- The scooping face of one jaw of a grab. Four jaws at 90° close into a bowl for stone and scrap.
- Datum: the grab's centre line, and the height of the jaw pivots at radius 180.
- Room: within radius 340, from 45 to 560 mm below the pivots. Shut, the tips meet at the centre line.
- Neighbours at the sides: the next jaws. Each tip may stand 3.3 mm off its place, and the edges must not collide.
- Behind: a spine of two plates, 82 mm over the outside, cut to follow this part's back.
- Above: as the jaw opens by 63°, the upper end swings in between two cheeks 92 mm apart.
- Loads: 3.7 kN of payload; 6 kN outward at the tip; constant scraping.
- The maker can roll plate, but not dish it. 600 a year.

Scraping decides the material: 8 mm wear plate of 450 HB, preheated for welding. As it can only be rolled, the shell curves one way, to R250 outside, between a straight neck of 124 mm and a straight point of 71 mm. The flat pattern is laser-cut first, so no edge needs trimming after rolling.

The outline does the rest. The neck is 76 mm wide at its end, to enter between the cheeks. From there the plate swells to 411 mm at the shoulders. Below them each edge follows the border of its quarter and runs to a point of nearly 90°, so four shells close the bottom.

Each edge stays 3.5 mm inside, measured across the shell. That leaves about 5 mm between neighbours, room for a tip that stands 3.3 mm off. Fine material can trickle through the gap.

The model, in FreeCAD:

```python
"""Shell. The scoop: one wear plate, rolled between a straight neck and a straight point."""

import FreeCAD as App
import Part
from FreeCAD import Vector
from math import cos, radians, sin

SHELL_T, SHELL_CENTRE, SHELL_R = 8, (11, -287), 250
NECK_ANGLE, SHOULDER_ANGLE, POINT_ANGLE = 28, -35, -75  # round the shell's centre
NECK_LEN, NECK_HALF, POINT_LEN, FLANK_BOW = 124, 38, 71, 6  # the neck swings in between the cheeks as the tine opens, and stays clear of them
SEAM = 3.5  # each shell edge stays so far inside its quarter, as a tip may stand 3.3 off its place


def polar(centre, radius, angle):
    """The point so far from centre, at that angle."""
    return (centre[0] + radius * cos(radians(angle)), centre[1] + radius * sin(radians(angle)))


def on_shell(angle, out=0, run=0):
    """A point off the shell's outer face at that angle, and so far on along the tangent toward the tip."""
    return polar(polar(SHELL_CENTRE, SHELL_R + out, angle), run, angle - 90)


def shell_half(angle, run=0):
    """Half the shell's width: it swells from neck to shoulder, and from there on keeps inside its quarter."""
    if angle <= SHOULDER_ANGLE:
        return on_shell(angle, -SHELL_T, run)[0] - SEAM
    way = (NECK_LEN + run + SHELL_R * radians(NECK_ANGLE - angle)) / (NECK_LEN + SHELL_R * radians(NECK_ANGLE - SHOULDER_ANGLE))
    return NECK_HALF + (shell_half(SHOULDER_ANGLE) - NECK_HALF) * way + 4 * FLANK_BOW * way * (1 - way)


SHELL_STRETCHES = [[(NECK_ANGLE, -NECK_LEN * k / 2) for k in (2, 1, 0)],
                   [(NECK_ANGLE + (SHOULDER_ANGLE - NECK_ANGLE) * k / 8, 0) for k in range(9)],
                   [(SHOULDER_ANGLE + (POINT_ANGLE - SHOULDER_ANGLE) * k / 8, 0) for k in range(9)],
                   [(POINT_ANGLE, 0), (POINT_ANGLE, POINT_LEN)]]


def rolled_section(inner, outer, angle, neck=0):
    """The section of a plate that follows the shell from that angle to its point, after a straight neck."""
    def at(angle, out, run=0):
        x, z = on_shell(angle, out, run)
        return Vector(x, 0, z)

    sides = []
    for out in (inner, outer):
        side = []
        if neck:
            side.append(Part.makeLine(at(angle, out, -neck), at(angle, out)))
        side.append(Part.Arc(at(angle, out), at((angle + POINT_ANGLE) / 2, out), at(POINT_ANGLE, out)).toShape())
        side.append(Part.makeLine(at(POINT_ANGLE, out), at(POINT_ANGLE, out, POINT_LEN)))
        sides.append(side)
    neck_end, point_end = [Part.makeLine(at(end, inner, run), at(end, outer, run))
                           for end, run in ((angle, -neck), (POINT_ANGLE, POINT_LEN))]
    return Part.Face(Part.Wire(sides[0] + [point_end] + sides[1][::-1] + [neck_end]))


lofts = []
for stretch in SHELL_STRETCHES:
    sections = []
    for angle, run in stretch:
        half = shell_half(angle, run)
        x0, z0 = on_shell(angle, -1.5 * SHELL_T, run)
        x1, z1 = on_shell(angle, 0.5 * SHELL_T, run)
        sections.append(Part.makePolygon([Vector(x0, -half, z0), Vector(x0, half, z0),
                                          Vector(x1, half, z1), Vector(x1, -half, z1),
                                          Vector(x0, -half, z0)]))
    lofts.append(Part.makeLoft(sections, True, False, False, 8))
shell = lofts[0].multiFuse(lofts[1:]).removeSplitter()

plate = rolled_section(-SHELL_T, 0, NECK_ANGLE, NECK_LEN)
plate = plate.translated(Vector(0, -SHELL_R, 0)).extrude(Vector(0, 2 * SHELL_R, 0))
shell = shell.common(plate).removeSplitter()

result = shell
Part.show(result)
```
